Design the cable housing on top of the left hip drive of a walking exoskeleton. It takes the plugs from the battery unit and shelters the splices to motor, sensor and knee.

- Axes: X to the rear from the hip axis, height from the drive's top face, Z outboard from the drive's inboard face.
- Seat: the top face, X −52 to 52 with ends rounded by 5 mm, and Z 0 to 44, with two M4 threads 10 mm deep at X ±19, Z 8.
- From above: two M16 panel sockets at X −34 and −11, Z 27. Each reaches 14 mm down.
- To the rear: two Ø10 cables at height 15, Z 14 and 30.5. Their grommets need Ø13 holes and have a 2.5 mm groove. Inside, a 3.6 mm wide tie on each cable bears on its grommet and takes the pull.
- Outboard: leads of Ø6 and Ø4 at X 33, heights 26 and 14.
- Inside: a splice block 12 × 30 × 22 mm (X, Z, height) at X 33, Z 22.
- The motor begins at Z 45.
- Loads are tugs on the cables. 50 a year, indoors.

Fifty a year with holes in three directions suits powder printing in PA12, which needs no tool and no split line. The cap is an open box, 98 × 43.5 mm and 34 mm high. Its outboard wall stands at Z 44, 1 mm short of the motor.

The walls are 2.4 mm, so the grommets' grooves fit over them. The roof is 3 mm, as it takes the push of the plugs. The 31 mm of height inside holds the splice block under the roof and leaves room below the sockets for the wires to turn.

Two Ø11 columns run down to the drive, so the screws press on solid nylon and not on the roof. The heads sit 27 mm up, sunk in the columns, and an M4 × 35 then has 8 mm of thread in the drive. The outer top edges are rounded by 3 mm, where hands and cables pass.

The model, in build123d:

```python
"""Left hip cap. Y is up from the hip axis, so the drive's top face lies at Y 108."""

from functools import cache
from build123d import *

CASE_TOP = 108
PLATE_T = 16
CASE_FACE = 44
HIP_CAP = (98, 34, 43.5)
HIP_CAP_SCREW = 19
HIP_SOCKETS = (-34, -11)
HIP_SOCKET_Z = 27
MID, LOW, CUT = Align.CENTER, Align.MIN, Mode.SUBTRACT
CLEAR = {3: 3.4, 4: 4.5, 5: 5.5, 6: 6.6, 8: 9}


def both(x, y=0):
    return [(-x, y), (x, y)]


def rod(d, z0, z1, at=((0, 0),), mode=Mode.ADD, plane=Plane.XY):
    with Locations(*[plane.location * Pos(x, y, min(z0, z1)) for x, y in at]):
        Cylinder(d / 2, abs(z1 - z0), align=(MID, MID, LOW), mode=mode)


def hole(d, z0, z1, at=((0, 0),), plane=Plane.XY):
    rod(d, z0, z1, at, CUT, plane)


def handed(part, side):
    return part if side > 0 else mirror(part, Plane.YZ, mode=Mode.PRIVATE)


def top_edge(y):
    """A plate's edge that looks up, as (X, -Z)."""
    return Plane((0, y, 0), (1, 0, 0), (0, 1, 0))


HIP_CAP_WALL, HIP_CAP_SEAT, HIP_CAP_OUTLETS, HIP_CAP_OUTLET_Y = 2.4, 27, (14, 30.5), CASE_TOP + 15
LOOP_HOLE = 13
HIP_TERMINALS = (33, 22)
HIP_CAP_LEADS = (CASE_TOP + 26, CASE_TOP + 14)


@cache
def make_hip_cap(side=1):
    length, height, width = HIP_CAP
    top, middle = top_edge(CASE_TOP), (0, width / 2 - CASE_FACE)
    with BuildPart() as cap:
        with BuildSketch(top):
            with Locations(middle):
                RectangleRounded(length, width, 6)
        extrude(amount=height)
        fillet(cap.edges().group_by(Axis.Y)[-1], 3)
        with BuildSketch(top):
            with Locations(middle):
                RectangleRounded(length - 2 * HIP_CAP_WALL, width - 2 * HIP_CAP_WALL, 3.6)
        extrude(amount=height - 3, mode=CUT)
        screws = both(HIP_CAP_SCREW, -PLATE_T / 2)
        rod(11, 0, height - 2, screws, plane=top)
        hole(CLEAR[4], 0, height, screws, top)
        hole(7.8, HIP_CAP_SEAT, height, screws, top)
        hole(16.3, height - 4, height, [(x, -HIP_SOCKET_Z) for x in HIP_SOCKETS], top)
        hole(LOOP_HOLE, length / 2 - 4, length / 2, [(HIP_CAP_OUTLET_Y, z) for z in HIP_CAP_OUTLETS], Plane.YZ)
        hole(7, CASE_FACE - 4, CASE_FACE, [(HIP_TERMINALS[0], y) for y in HIP_CAP_LEADS])
    return handed(cap.part, side)


result = make_hip_cap(1)
```
